Vapour would soon coat the diffraction screen of our growth chamber, so a flap shades it between looks. Please design the ring that sits between chamber port and screen and lets the flap's shaft in.

Port and screen both have ISO 3669 CF100 faces: 152 mm across, 16 M8 bolts on a 130.3 mm circle. The port's bore is 96 mm. One set of bolts passes through screen and ring into the port.

The flap's 6 mm shaft runs parallel to the faces, 24.5 mm to one side of the ring's axis. It comes in through a stainless stub, 12 mm outside and 8 mm inside, which must be joined to the ring leak-tight. The stub's inner end lies 64 mm from the ring's centre, measured along the shaft.

The inside is ultra-high vacuum, baked at 150 °C. Ten a year.

The ring is a double-sided flange, so it is turned from 304L with a knife-edge seat on each face. The mill then adds sixteen 8.4 mm through holes and the side bore. Its bore is 100 mm, 2 mm wider all round than the port's.

The side entry sets the thickness. An 8 mm bore for the shaft opens into a 12.1 mm seat for the stub, both halfway through the ring. At 30 mm thick, 9 mm of metal remains on each side of that seat. The usual 20 mm would leave 4 mm beside the weld.

The bolt holes must also miss the bore. Turned half a pitch, the two nearest stand 12.7 and 36.2 mm from the centreline, with the shaft midway between them at 24.5 mm. That leaves 3.5 mm of wall beside the 8 mm bore and 1.5 mm at the stub's seat. The seat is the tightest place, so the ring needs a leak test after welding.

The part in build123d (millimetres):

```python
"""Screen ring."""

from collections import namedtuple
from math import cos, radians, sin, tan
from build123d import *

Flange = namedtuple("Flange", "od thick n bolt hole pcd recess knife tube bore gasket")
CF = {16: Flange(34, 7.5, 6, 4, 4.4, 27, 21.4, 18.3, 12, 8, 16),
      40: Flange(70, 12.7, 6, 6, 6.7, 58.7, 48.3, 41.9, 40, 36, 37),
      63: Flange(114, 17.5, 8, 8, 8.4, 92.2, 82.5, 77.2, 65, 61, 63.7),
      100: Flange(152, 20, 16, 8, 8.4, 130.3, 120.6, 115.3, 100, 96, 101.8),
      160: Flange(203, 22, 20, 8, 8.4, 181, 171.4, 166.1, 150, 144, 152.6),
      200: Flange(254, 24.5, 24, 8, 8.4, 231.8, 222.2, 216.9, 200, 194, 203.4)}
KNIFE_TIP = 0.65
KNIFE_FLOOR = 1.2
KNIFE_ANGLE = 20
EDGE = 0.8  # chamfer of turned rims
SLIP = 0.1  # clearance of a tube in the hole that it is welded into
MINI_PORT = 35
Drive = namedtuple("Drive", "length past face")
SCREEN_DRIVE = Drive(130, 36, 99)
SCREEN_RING = 30
SCREEN_SHAFT_X = -24.5
STAINLESS = "stainless steel 304L"
CUT = Mode.SUBTRACT
ALONG_Y = Rot(-90, 0, 0)
PIECES = {}


def listed(entry):
    """Enters a piece in the parts list, under the name of its function."""
    def enter(make):
        folder = make.__name__.removeprefix("make_")
        words = [w.upper().replace("X", "x") if w[-1].isdigit() else w for w in folder.capitalize().split("_")]
        PIECES[" ".join(words)] = entry if "bought" in entry else {"folder": folder, **entry}
        return make
    return enter


def made(material=STAINLESS, finish="stainless", **more):
    return listed({"material": material, "finish": finish, **more})


def polar(r, angle):
    return r * cos(radians(angle)), r * sin(radians(angle))


def outline(points, plane=Plane.XY):
    area = sum(a[0] * b[1] - b[0] * a[1] for a, b in zip(points, [*points[1:], points[0]]))
    with BuildSketch(plane, mode=Mode.PRIVATE) as sketch:
        Polygon(*(points if area > 0 else points[::-1]), align=None)
    return sketch.sketch


def turn(points, arc=360, mode=Mode.ADD):
    """Feature: a half section of (radius, z), revolved about z."""
    revolve(outline(points, Plane.XZ), Axis.Z, arc, mode=mode)


def boss(d, z0, z1, at=((0, 0),), mode=Mode.ADD):
    """Feature: a cylinder from z0 to z1 at each (x, y)."""
    with Locations(*[(x, y, (z0 + z1) / 2) for x, y in at]):
        Cylinder(d / 2, abs(z1 - z0), mode=mode)


def bore(d, z0, z1, at=((0, 0),)):
    boss(d, z0, z1, at, CUT)


def circle_of(r, n, first=0):
    return [polar(r, first + k * 360 / n) for k in range(n)]


def rim(d, z0, z1, edge=EDGE):
    """Section points of a turned rim with both edges chamfered, from z0 up to z1."""
    return [(d / 2 - edge, z0), (d / 2, z0 + edge), (d / 2, z1 - edge), (d / 2 - edge, z1)]


def knife(size, bore_d, z=0, way=1):
    """Section points of a CF seat, from the bore to the recess wall; the metal lies toward way."""
    c = CF[size]
    deepest = KNIFE_TIP + (c.recess - c.knife) / 2 * tan(radians(KNIFE_ANGLE))
    points = [(bore_d / 2, KNIFE_FLOOR), (c.knife / 2 - 0.2, KNIFE_FLOOR), (c.knife / 2, KNIFE_TIP), (c.recess / 2, deepest), (c.recess / 2, 0)]
    return [(r, z + way * depth) for r, depth in points]


def bolt_circle(size):
    return circle_of(CF[size].pcd / 2, CF[size].n, 180 / CF[size].n)


def cf_disc(size, bore_d=0, tapped=False, thick=None):
    """Feature: a CF flange with its face on z = 0, looking down."""
    c = CF[size]
    thick = thick or c.thick
    turn([*knife(size, bore_d), *rim(c.od, 0, thick, EDGE if size > 16 else 0.3), (bore_d / 2, thick)])
    bore(c.bolt if tapped else c.hole, 0, thick, bolt_circle(size))


@made()
def make_screen_ring():
    with BuildPart() as part:
        cf_disc(100, CF[100].tube, thick=SCREEN_RING)
        turn([*knife(100, 0, SCREEN_RING, -1), (0, SCREEN_RING)], mode=CUT)
        with Locations(Pos(SCREEN_SHAFT_X, 0, SCREEN_RING / 2) * ALONG_Y):
            bore(CF[16].bore, 0, SCREEN_DRIVE.face)
            bore(CF[16].tube + SLIP, SCREEN_DRIVE.face - MINI_PORT, SCREEN_DRIVE.face)
    return part.part


result = make_screen_ring()
```
